- Spreads the load of a pole hanger over the thin wall of a transformer tank. One sits under the upper hanger and one under the lower.
- Datum: the tank's lower edge and the centre line of its back. The wall has an outside radius of 275 mm and is 2.5 mm thick.
- Each hanger is a channel 130 mm wide over two 8 mm legs, which stand on this part. The upper one runs from 865 to 1100 mm high, the lower from 354 to 474 mm.
- The pole bolts hold the hangers 80 mm out from the wall.
- Load: the upper hanger brings 4500 N of weight and a 2700 N outward pull; the lower one presses inward with 2700 N.
- Room: below 1140 mm at the upper place, and below 615 mm at the lower.
- Rain must not get behind it.
- 2,000 a year.

Two 8 mm legs standing on a 2.5 mm wall would bend it along two narrow lines. I put a 5 mm plate between them, rolled to the tank's outside so that it lies on the wall everywhere.

It is 220 mm wide, which carries it 45 mm past each leg, and 300 mm high, which leaves 32 mm above and below the upper hanger. The lower hanger is shorter and could do with less, but one size serves both places and fits the room at each. I estimate about 63 MPa in the pad and 29 MPa in the wall, still to be confirmed by a load test.

The plate has no holes, so one weld all round its edge carries the load and also shuts out the rain. Mild steel is enough at these stresses and welds easily to the tank. The blank is laser-cut, rolled, and powder coated with the tank.

CAD program (build123d, mm):

```python
"""Hanger pad. Welded all round on the outside, it spreads a hanger's load over the thin wall.

Its origin is on the tank's axis, at half the pad's height; z is up, and the centre line of the tank's back lies toward -y.
That origin is 982.5 mm above the tank's lower edge for the upper pad, and 414 mm for the lower."""

from math import degrees, radians, sin, tan
from build123d import *

TANK_R = 275
HANGER_PAD_W, HANGER_PAD_H, HANGER_PAD_T = 220, 300, 5


def outline(points, plane=Plane.XY):
    """A closed outline through (u, v) or (u, v, corner radius)."""
    corners = []
    for before, point, after in zip([points[-1], *points], points, [*points[1:], points[0]]):
        here = Vector(point[:2])
        back, on = (Vector(before[:2]) - here).normalized(), (Vector(after[:2]) - here).normalized()
        radius, half = (point[2] if len(point) > 2 else 0), radians(back.get_angle(on)) / 2
        crown = here + (back + on).normalized() * (radius / sin(half) - radius) if radius else None
        corners.append((here + back * (radius / tan(half)), crown, here + on * (radius / tan(half))))
    with BuildSketch(plane) as sketch:
        with BuildLine():
            for (start, crown, end), following in zip(corners, [*corners[1:], corners[0]]):
                if crown is not None:
                    ThreePointArc(start, crown, end)
                if (following[0] - end).length > 1e-6:
                    Line(end, following[0])
        make_face()
    return sketch.sketch


def strip(points, thick, plane=Plane.XY):
    """The section of bent sheet along a middle line through (u, v) or (u, v, middle radius); bends are one thickness inside unless given."""
    spots = [Vector(p[:2]) for p in points]
    normals = [(b - a).normalized().rotate(Axis.Z, 90) for a, b in zip(spots, spots[1:])]
    sides = {1: [], -1: []}
    for point, spot, first, second in zip(points, spots, [normals[0], *normals], [*normals, normals[-1]]):
        turn = first.cross(second).Z
        radius = point[2] if len(point) > 2 else 1.5 * thick
        for side, edge in sides.items():
            at = spot + (first + second) * (side * thick / 2 / (1 + first.dot(second)))
            edge.append((at.X, at.Y, radius - side * thick / 2 * (1 if turn > 0 else -1) if abs(turn) > 1e-9 else 0))
    return outline(sides[1] + sides[-1][::-1], plane)


r = TANK_R + HANGER_PAD_T / 2
wide = HANGER_PAD_W
high = HANGER_PAD_H
thick = HANGER_PAD_T

span = degrees(wide / r)
with BuildPart() as pad:
    revolve(strip([(r, -high / 2), (r, high / 2)], thick, Plane.XZ.rotated((0, 0, -90 - span / 2))), Axis.Z, span)

result = pad.part
```
